Two opposed pinions turn the load sheave of a 5 t hand chain hoist through this gear, which runs 32/7 times slower than they do and passes on 940 N·m, half from each. The pinions have 7 teeth of module 2.5, 25° pressure angle, profile shift +0.4 and a 23.4 mm tip diameter, and stand 179.3° apart on 47 mm centres. Measured from the sheave's 45 mm shoulder, its 40 mm splined end reaches 34.5 mm, with four sharp-edged 10 mm flutes whose floors lie at 16 mm radius and whose round ends run out over the first 5.5 mm, and a groove for a 1.75 mm circlip at 30 mm; fixed bushes end 0.5 mm behind the shoulder and large wheels sweep across at 35.5 mm, all in grease under a cover. 3,000 hoists are made a year.

The ratio and the 7-tooth pinions call for 32 teeth. Unshifted, they would need centres of 2.5 × 39 / 2 = 48.75 mm; a shift of −1.04 module brings the gear to 47 mm with the pinions' +0.4.

Each pinion pushes with 470 N·m / 36.25 mm = 13 kN. The gear is 35 mm wide, all the space allows with 0.5 mm free on each side, which makes 370 N per mm of tooth. It is 20MnCr5, turned, broached, hobbed and case-hardened. Flank life at this load has to be proved by an endurance test.

The bore is 41 mm wide, 1 mm more than the sheave's end. At 40.2 mm the gear wouldn't go on: the 0.3 mm radii at the roots of its keys would overlap the flutes' sharp edges by 0.03 mm. At 41 mm they start 0.15 mm beyond those edges. The keys, with 0.1 mm free on each side, locate the gear in place of the bore, and the torque centres it by pressing all four against their flutes. Four keys, 24.5 mm long, touch the flutes over 2.9 mm at 17.9 mm radius, which gives 185 MPa. They start 5.5 mm in, past the flutes' round ends.

The wheels leave no room for a circlip outside the gear, so it sits in a recess 54 mm wide and 5 mm deep. That still leaves 7.3 mm of steel under the tooth roots.

CAD program (CadQuery, mm):

```python
"""Load gear. z runs along the sheave's axis toward its splined end; the sheave's 45 mm shoulder lies at z = 37."""

import math
import cadquery as cq

SHEAVE_END = 37
SPLINE_D = 40
FLUTES = 4
FLUTE_W = 10
FLUTE_FLOOR = 16
PRESSURE_ANGLE = 25
BACKLASH = 0.08
LOAD_GEAR = (2.5, 32, -1.04, 79)
CLIP_Z = 67
GEAR_END = 72


def polar(radius, angle):
    """The point (x, y) at a radius and an angle in radians."""
    return (radius * math.cos(angle), radius * math.sin(angle))


def rod(diameter, z0, z1):
    return cq.Workplane("XY", origin=(0, 0, z0)).circle(diameter / 2).extrude(z1 - z0)


FLUTE_START = SHEAVE_END + 0.5 + FLUTE_W / 2


def root_radius(gear):
    module, count, shift, _ = gear
    return module * (count / 2 - 1.25 + shift)


def tooth_gap(gear, z0, z1, backlash=BACKLASH):
    """A gap on +x as the hob cuts it: a rounded root and involute flanks."""
    module, count, shift, tip = gear
    slope, pitch, root = math.radians(PRESSURE_ANGLE), module * count / 2, root_radius(gear)
    corner = module * (math.pi / 4 - 1.25 * math.tan(slope)) + backlash / 2
    reach = (pitch - root) / math.tan(slope)
    flank = [
        polar(math.hypot(root, y), math.atan2(y, root) + (corner - y) / pitch)
        for y in (reach * k / 3 for k in range(4))
    ]
    narrow = (math.pi / 2 - 2 * shift * math.tan(slope) + backlash / module) / count - math.tan(slope) + slope
    start = math.hypot(root, reach)
    radii = [start + (tip / 2 + 0.1 - start) * k / 6 for k in range(1, 7)]
    rolls = [math.acos(pitch * math.cos(slope) / r) for r in radii]
    flank += [polar(r, narrow + math.tan(roll) - roll) for r, roll in zip(radii, rolls)]
    other = [(x, -y) for x, y in reversed(flank)]
    return (
        cq.Workplane("XY", origin=(0, 0, z0))
        .moveTo(*flank[0])
        .spline(flank[1:], includeCurrent=True)
        .lineTo(tip / 2 + 1, flank[-1][1])
        .lineTo(tip / 2 + 1, other[0][1])
        .lineTo(*other[0])
        .spline(other[1:], includeCurrent=True)
        .threePointArc((root, 0), flank[0])
        .close()
        .extrude(z1 - z0)
    )


def toothed(gear, z0, z1, backlash=BACKLASH):
    """A spur gear, with a tooth on +x."""
    _, count, _, tip = gear
    gap = tooth_gap(gear, z0, z1, backlash).val()
    gaps = (
        cq.Workplane("XY")
        .polarArray(0, 180 / count, 360, count)
        .eachpoint(lambda loc: gap.moved(loc))
    )
    return rod(tip, z0, z1).cut(gaps)


def sheave_spline(z0, z1):
    """The bore is wide enough for the keys' root radii to clear the flutes' sharp edges."""
    return (
        rod(SPLINE_D + 1, z0, z1)
        .polarArray(FLUTE_FLOOR + 0.15 + 10 / 2, 0, 360, FLUTES)
        .rect(10, FLUTE_W - 0.2)
        .cutThruAll()
        .edges("|Z")
        .fillet(0.3)
    )


LOAD_GEAR_RELIEF = (SPLINE_D + 1.2, FLUTE_START)  # clears the flutes' round ends
CLIP_ROOM = 54

result = (
    toothed(LOAD_GEAR, SHEAVE_END, GEAR_END)
    .cut(sheave_spline(SHEAVE_END, GEAR_END))
    .cut(rod(LOAD_GEAR_RELIEF[0], SHEAVE_END, LOAD_GEAR_RELIEF[1]))
    .cut(rod(CLIP_ROOM, CLIP_Z, GEAR_END))
)
```
